Most units leave the factory without their optional network card, and the empty slot has to be closed. The customer takes the closure off with a screwdriver when a card is added.

All sizes are in mm from the middle of the slot on the front wall's outer face.

- Slot: 52 wide, 23 high.
- M3 threads behind the wall at (-35.5, -9.5) and (35.5, 9.5). Their screws have washers 6.8 across.
- Two other screws, with heads 5.6 across, sit on the wall at (±35.5, 0). They hold the parts behind it and must stay in view and untouched.
- Free wall: x ±44, z from -17 to 14.
- A 12 mm finger must not get in.
- It is touchable metal if made of metal, and then needs an earth bond through its screws.
- 4,000 a year.

Flat and wanted in thousands, this is a job for a simple die: 2 mm DC01, pierced and then blanked, tumbled and powder coated. The screw seats are masked, so that the screws bond it to the case.

The plate is 64 x 27, which laps the slot by 6 at the sides and 2 above and below. A full-width plate would cover the two fixed screws. So only two lugs, 8 high, reach out to the threads, one low on the left and one high on the right, to 80 overall. The fixed heads then sit beside the plate with 0.7 to spare, and 2.7 from the lugs.

The holes are 3.4 for M3. The outline is the same after half a turn, so it can't be fitted the wrong way up. All corners have a radius of 1.5, which spares the die and the fingers.

The model, in CadQuery:

```python
"""Slot blank, drawn lying flat: y here is the brief's z, and z points out of the front wall, from its outer face."""

import cadquery as cq

M3_CLEAR = 3.4
SLOT_SCREW_X = 35.5
SLOT_SCREW_Z = 9.5
BLANK_W, BLANK_H, BLANK_T, BLANK_LUG, BLANK_CORNER = 64, 27, 2, 8, 1.5
BLANK_SCREWS = [(-SLOT_SCREW_X, -SLOT_SCREW_Z), (SLOT_SCREW_X, SLOT_SCREW_Z)]

lugs = (
    cq.Workplane("XY")
    .pushPoints([(s * BLANK_W / 2, s * (BLANK_H - BLANK_LUG) / 2) for s in (-1, 1)])
    .rect(2 * BLANK_LUG, BLANK_LUG)
    .extrude(BLANK_T)
)

blank = (
    cq.Workplane("XY")
    .rect(BLANK_W, BLANK_H)
    .extrude(BLANK_T)
    .union(lugs)
    .edges("|Z")
    .fillet(BLANK_CORNER)
    .faces(">Z")
    .workplane(origin=(0, 0, 0))
    .pushPoints(BLANK_SCREWS)
    .hole(M3_CLEAR)
)

result = blank
```
